Two pistons share a bore in an air gripper and run together each time the fingers open. This piece goes between them.

What it has to do:
- Soften the meeting: about 90 mm/s, then a steady force of up to 15 N, up to 180 times a minute.
- Hold the pistons 1.5 mm apart.
- Keep a ring magnet from sliding forward off its hub. The hub is 11 mm in diameter, and the magnet's front is flush with the hub's.

What it fits:
- A groove in the rear piston's rod, 7.5 mm in diameter and 1.5 mm wide, directly ahead of the hub. The rod is 7.92 mm elsewhere, and the piece has to pass along it from the front.
- The front piston's flat rear face, which starts at 8.6 mm diameter.
- A 16 mm bore. Air enters through its wall here, so at least 1 mm must stay free all round.

Greased air space, -10 to 60 °C; 3,000 a year.

A plain ring does all three jobs if it is elastic enough to snap into place. TPU stretches over the rod, resists wear and can be moulded to size without further work.

The bore is 7.3 mm, 0.2 mm under the groove, so the ring grips and doesn't rattle. Passing along the 7.92 mm rod stretches it by 8.5%, which urethane takes easily.

The outside is 12.5 mm. That covers the magnet's inner edge by 0.75 mm all round and leaves 1.75 mm to the bore for air. The thickness of 1.5 mm fills the groove and sets the gap between the pistons.

The front piston bears on the ring from 8.6 to 12.5 mm, about 65 mm². At 15 N the pressure is 0.23 MPa, low enough for the gap to hold. Both faces are flat, so the ring can go on either way round.

The model, in build123d:

```python
"""Bumper 16."""

from types import SimpleNamespace
from build123d import *

LARGE_LIP = SimpleNamespace(depth=2, width=2.8, groove=3.2)  # pneumatic mini-Y lip seal for the JIS B 2406 groove P12
SMALL_LIP = SimpleNamespace(depth=1.5, width=2.1, groove=2.5)  # the same for the grooves P5, P7 and P8
TWO_WAY = SimpleNamespace(depth=1.75, width=1.4, groove=1.8)  # pneumatic Z-profile piston seal, for air from either side
SERIES = dict(
    # body
    bore=(16, 10),
    length=(44.6, 38.6),
    width=(30.6, 23),
    height=(23.6, 16.4),
    slot_depth=(13.3, 10.3),
    groove_depth=(5.8, 5.4),
    counterbore=(17, 11),  # at both ends; the rear one is the H9 locating recess
    mark_x=(5.2, 4.7),  # two dimples beside the near shaft
    mark_ys=((-11.5, -13.9), (-7.9, -9.9)),
    # mounting threads, ISO metric coarse
    mount_thread=(4, 3),
    broad_from_rear=(24.5, 23),
    broad_pitch=(24, 16),
    broad_depth=(8, 5),
    broad_core=(3.4, 2.6),
    side_from_rear=(30, 27),
    side_pitch=(16, 11.4),
    side_depth=(6.5, 6),
    rear_pattern=((22, 15), (18, 12)),
    rear_depth=(8, 6),
    # air
    port_thread=(5, 3),  # M5 x 0.8 and M3 x 0.5 pneumatic ports
    port_from_rear=(18.5, 19),
    port_pitch=(13, 11),
    port_depth=(6, 4),
    shut_port_floor=(7.3, 5.2),
    shut_passage_ahead=(1, 0),  # of its port's middle; the pistons meet there
    open_passage=(1.2, 0.6),  # in the 10 it leaves a rim of 0.55 round the needle's seat
    valve_from_rear=(7, 7.3),
    valve_z=(-6.5, -5.6),
    valve_sink=(1.4, 0),  # the blanking plug's head lies flush
    valve_floor=(7.3, 5.5),
    gallery_y=(-9, -4.2),
    gallery_z=(-6.5, -6.3),
    # fingers
    pivot_x=(3.9, 2.8),
    pivot_y=(8, 5),
    shaft=(3, 2.5),
    set_screw=(3, 2.5),
    finger_length=(22.6, 17.2),
    finger_flat=(16, 12),
    finger_width=(8, 6.4),
    finger_thick=(7, 4),
    jaw_thread=(3, 2.5),
    jaw_from_tip=(4, 3),
    jaw_pitch=(7, 5.7),
    knee=((-3.2, 4.4), (-1.9, 2.3)),  # outer side of the root, from the pivot
    shoulder=((-1.6, 5.8), (-0.9, 5.2)),
    fork_width=(7, 5.6),
    fork_reach=(9.3, 6),
    # rollers
    roller_at=((2.5, 5), (2.5, 4.5)),  # behind and outboard of the pivot
    roller_d=(4, 3.2),
    roller_length=(5, 4),
    needle_roller=((2, 7.8), (1.5, 5.8)),  # DIN 5402-3
    centre_roller_d=(4.5, 3.2),
    pin_d=(3, 2),
    pin_head=((4, 0.5), (2.8, 0.4)),
    e_ring=((2.3, 6, 0.6), (1.5, 4, 0.4)),  # DIN 6799: groove, outside, thickness
    # pistons
    rod=(8, 5),
    rod_nose=(2.8, 2),  # ahead of the centre pin
    rod_slot=(4.6, 2.8),
    rod_slot_depth=(8, 6),
    wing_span=(28.4, 21),
    wing_thick=(1.9, 1.4),  # sheet of 2 and 1.5, ground on the track
    spigot=(11, 7),
    hub=(11, 6.5),  # carries the magnet
    bumper_d=(12.5, 7.5),
    land=(1.2, 1.5),  # beside a piston seal
    a_seal=(LARGE_LIP, TWO_WAY),
    b_seal=(LARGE_LIP, SMALL_LIP),
    rod_seal=(SMALL_LIP, SMALL_LIP),
    circlip=((17.8, 3.9, 2.1, 1.7, 4.4), (11.4, 3.3, 1.5, 1.2, 3)),  # DIN 472: groove, lug, back, plier hole, gap
    # ratings at 0.5 MPa
    moment=(0.31, 0.10),  # N m a finger
    payload=(0.155, 0.05),  # kg, a tenth of the grip 20 mm from the pivot
    place=((0, 0), (17.2, -53.1)),
)
G16, G10 = GRIPPERS = [SimpleNamespace(**{name: pair[i] for name, pair in SERIES.items()}) for i in (0, 1)]
BUMPER_THICK, BUMPER_GRIP, BUMPER_TIGHT = 1.5, 0.25, 0.2  # it snaps into a groove of the rod


def half_section(*points):
    """The sketch of a turned shape about Z, from (diameter, z) corners."""
    with BuildSketch(Plane.XZ) as section:
        with BuildLine():
            Polyline(*[(d / 2, z) for d, z in points], close=True)
        make_face()
    return section.sketch


def ring_section(inner, outer, z, width):
    """The sketch of a plain ring or groove about Z."""
    return half_section((inner, z), (outer, z), (outer, z + width), (inner, z + width))


g = G16

with BuildPart() as part:
    revolve(ring_section(g.rod - 2 * BUMPER_GRIP - BUMPER_TIGHT, g.bumper_d, 0, BUMPER_THICK), Axis.Z)

result = part.part
```
